Please shield the head of the left lift cylinder on our stacker's mast from knocks, from behind and from the outside.

Take the cylinder's axis as datum, at the top face of the steel cross-tie through which it passes. The cylinder's head is 60 mm in diameter and ends 145 mm above the tie. Its barrel can sway 3 mm in the tie. The tie reaches 44 mm outwards from the axis and 85 mm to the rear; the mast rail starts 40 mm ahead of the axis.

When the mast is down, a folded skirt hangs above, its lower edge 215 mm over the tie. Its outer faces lie 40 mm outside and 48 mm behind the axis, and the guard should continue them. It must not touch the skirt.

There is no working load. Indoor use, 200 a year.

Two sides need covering, so the guard is an angle: 8 mm S235 sheet, laser cut, with a single bend, and welded upright on the tie. It is small enough to be deburred without handwork.

Its outer faces lie in line with the skirt above. At 210 mm high it covers the cylinder's head by 65 mm and stops 5 mm under the skirt. The bend has an inside radius of 10 mm, a little over the sheet's thickness. The tie stands out 4 mm beyond the guard's side, which gives a weld somewhere to sit.

Inside, the head has 10 mm of room behind it but only 2 mm at the side. A barrel at the end of its 3 mm of sway can therefore touch. I accept that in exchange for the flush line.

The rear leg's free edge slopes, so the leg is 17 mm narrower at its foot. It also has a 22 mm hole near the bottom.

The model, in build123d:

```python
"""Left guard. The tie's top face is z = 0, and the cylinder's axis stands at x = -308, y = 1110; -x points outwards and +y ahead."""

import math
from build123d import *

MAST_Y = 1210
CROWN_HALF = 348
CROWN_Y = 1062
RAM = (308, 1110)
CUT = Mode.SUBTRACT


def path(points, close=False):
    """Lines through (x, y) or (x, y, radius), with each such corner rounded."""
    spots, corners = [Vector(*p[:2]) for p in points], []
    for k, (p, spot) in enumerate(zip(points, spots)):
        if len(p) < 3:
            corners.append([spot])
            continue
        a, b = (spots[k - 1] - spot).normalized(), (spots[(k + 1) % len(spots)] - spot).normalized()
        half = math.acos(a.dot(b)) / 2
        corners.append([spot + a * p[2] / math.tan(half), spot + (a + b).normalized() * p[2] * (1 / math.sin(half) - 1), spot + b * p[2] / math.tan(half)])
    edges = []
    for corner, after in zip(corners, corners[1:] + corners[:close]):
        edges += [Edge.make_three_point_arc(*corner)] if len(corner) > 1 else []
        edges += [Edge.make_line(corner[-1], after[0])] if (corner[-1] - after[0]).length > 1e-6 else []
    return Wire(edges)


def outline(points):
    area = sum(a[0] * b[1] - a[1] * b[0] for a, b in zip(points, points[1:] + points[:1]))
    return Face(path(points if area > 0 else points[::-1], True))


def shifted(points, by):
    """An open run of corners, moved to its left."""
    ways = [(Vector(*b[:2]) - Vector(*a[:2])).normalized() for a, b in zip(points, points[1:])]
    out = []
    for p, a, b in zip(points, ways[:1] + ways, ways + ways[-1:]):
        step = Vector(-a.Y - b.Y, a.X + b.X) * by / (1 + a.dot(b))
        out.append((p[0] + step.X, p[1] + step.Y, *(r - by * math.copysign(1, a.cross(b).Z) for r in p[2:])))
    return out


def strip(points, thickness):
    """The section of bent sheet that lies to the left of a run of corners."""
    return outline(points + shifted(points, thickness)[::-1])


def rods(d, z0, z1, points=((0, 0),), mode=Mode.ADD, on=Plane.XY):
    with Locations(*[on.location * Pos(*p, (z0 + z1) / 2) for p in points]):
        Cylinder(d / 2, abs(z1 - z0), mode=mode)


def drill(d, points=((0, 0),), z0=-500, z1=500, on=Plane.XY):
    rods(d, z0, z1, points, CUT, on)


def make_right_guard():
    """Shields the head of a lift cylinder."""
    with BuildPart() as guard:
        extrude(strip([(245, CROWN_Y), (CROWN_HALF, CROWN_Y, 18), (CROWN_HALF, RAM[1] + 20)], 8), 210)
        extrude(outline([(240, 0), (262, 0), (245, 210), (240, 210)]).moved(Plane.XZ.location), -MAST_Y, mode=CUT)
        drill(22, [(286, 40)], -CROWN_Y - 10, 0, Plane.XZ)
    return guard.part


with BuildPart() as guard:
    add(mirror(make_right_guard(), Plane.YZ, mode=Mode.PRIVATE))

result = guard.part
```
